Our drone lands on two tubular rails, each on two legs. I need the leg, 200 a year. It should spring a little at touchdown, when about 340 N acts straight up on its foot.

Datum: a point on the rail's axis. "Up" runs along the leg, which leans 33.5 degrees inward from vertical.

- Rail: 16 mm tube, coming from the craft's middle and ending 1 mm past the datum.
- Frame: a 2 mm aluminium plate, square to the rail and centred on the datum. Its edge starts 112.5 up. It has holes for M4 screws at 120 and 160 up, driven from the craft's middle.
- Skin: the leg passes an opening 38.4 along the rail by 18 across, roughly 100 to 115 up. It mustn't rub there when it flexes.
- Ground clearance: nothing more than 11 below the rail's axis.

It is used outdoors, in the wet.

A leaning leg is a cantilever: 340 N x sin 33.5° = 188 N across it, and 22.5 N m at the lower screw. PA12 is compliant enough to act as the spring, and powder printing makes socket, leg and fork in one. It is built lying down, so the load runs along the layers.

The leg is 38 x 14 mm, which leaves 2 mm of sway on each side in the skin's opening. It is hollow low down, where the moment is small. The wall grows from 1.2 to 2.4 mm, and the leg is solid from 102 up. At the lower screw the stress is about 27 MPa, against 48.

The head straddles the plate in a 2.2 mm slit with a flared mouth. Grooves bring the screw seats in to 14.4 mm apart, so the cheek behind is just thick enough for a 6 mm insert. The foot is 19.5 mm in diameter and grips 29 mm of rail. A 6 mm hole into its socket lets the powder out.

The model, in CadQuery:

```python
"""Skid leg. It is the skid's spring; its head is bolted astride a cross frame."""

import cadquery as cq

ENDS = (-1, 1)
PLAY = 0.2
TUBE_D = 16
LEG_W, LEG_T, LEG_L, FOOT_D, RAIL_GRIP = 38, 14, 167, 19.5, 20
LEG_HOLLOW = ((12, 1.2), (102, 2.4))
LEG_FORK, LEG_TOP_W, LEG_BOLTS, LEG_SEAT, LEG_GROOVE, LEG_INSERT = 112, 18, (120, 160), 7.2, 7.4, (5, 6)  # the head straddles a cross frame, with two M4
CROSS_T = 2


def section(up, width, thickness, radius):
    return cq.Sketch().rect(width, thickness).vertices().fillet(radius).moved(cq.Location((0, 0, up)))


slit = CROSS_T + PLAY
leg = (
    cq.Workplane("XY")
    .placeSketch(*[section(up, width, LEG_T, 5) for up, width in ((0, LEG_W), (LEG_FORK, LEG_W), (LEG_L, LEG_TOP_W))])
    .loft(ruled=True)
)
foot = (
    cq.Workplane("XY")
    .moveTo(-LEG_W / 2 - 9, 0)
    .lineTo(-LEG_W / 2 - 9, TUBE_D / 2 + 0.9)
    .lineTo(-LEG_W / 2, FOOT_D / 2)
    .lineTo(LEG_W / 2 + 2 - 8, FOOT_D / 2)
    .tangentArcPoint((8, -8))
    .lineTo(LEG_W / 2 + 2, 0)
    .close()
    .revolve(360, (0, 0, 0), (1, 0, 0))
)
leg = leg.union(foot)

# hollow, with a hole for the powder in the rail's socket
hollow = (
    cq.Workplane("XY")
    .placeSketch(*[section(up, LEG_W - 2 * wall, LEG_T - 2 * wall, 5 - wall) for up, wall in LEG_HOLLOW])
    .loft(ruled=True)
)
powder_hole = cq.Workplane("XY", origin=(-LEG_W / 4, 0, 0)).circle(6 / 2).extrude(20)
socket = cq.Workplane("YZ", origin=(RAIL_GRIP - LEG_W / 2, 0, 0)).circle((TUBE_D + PLAY) / 2).extrude(-40)
leg = leg.cut(hollow).cut(powder_hole).cut(socket)

# slit with a lead-in
leg = leg.cut(
    cq.Workplane("XZ")
    .polyline([
        (-slit / 2, LEG_FORK),
        (slit / 2, LEG_FORK),
        (slit / 2, LEG_L - 2),
        (slit / 2 + 1, LEG_L),
        (-slit / 2 - 1, LEG_L),
        (-slit / 2, LEG_L - 2),
    ])
    .close()
    .extrude(LEG_T, both=True)
)

for end, d in zip(ENDS, (4.2, LEG_INSERT[0])):
    # grooves down to the seats of screws and inserts
    groove = (
        cq.Workplane("YZ", origin=(end * LEG_SEAT, 0, 0))
        .center(0, LEG_L)
        .slot2D(2 * (LEG_L - LEG_BOLTS[0]) + LEG_GROOVE, LEG_GROOVE, 90)
        .extrude(end * LEG_W)
    )
    bolts = cq.Workplane("YZ").pushPoints([(0, up) for up in LEG_BOLTS]).circle(d / 2).extrude(end * LEG_W)
    leg = leg.cut(groove).cut(bolts)

result = leg
```
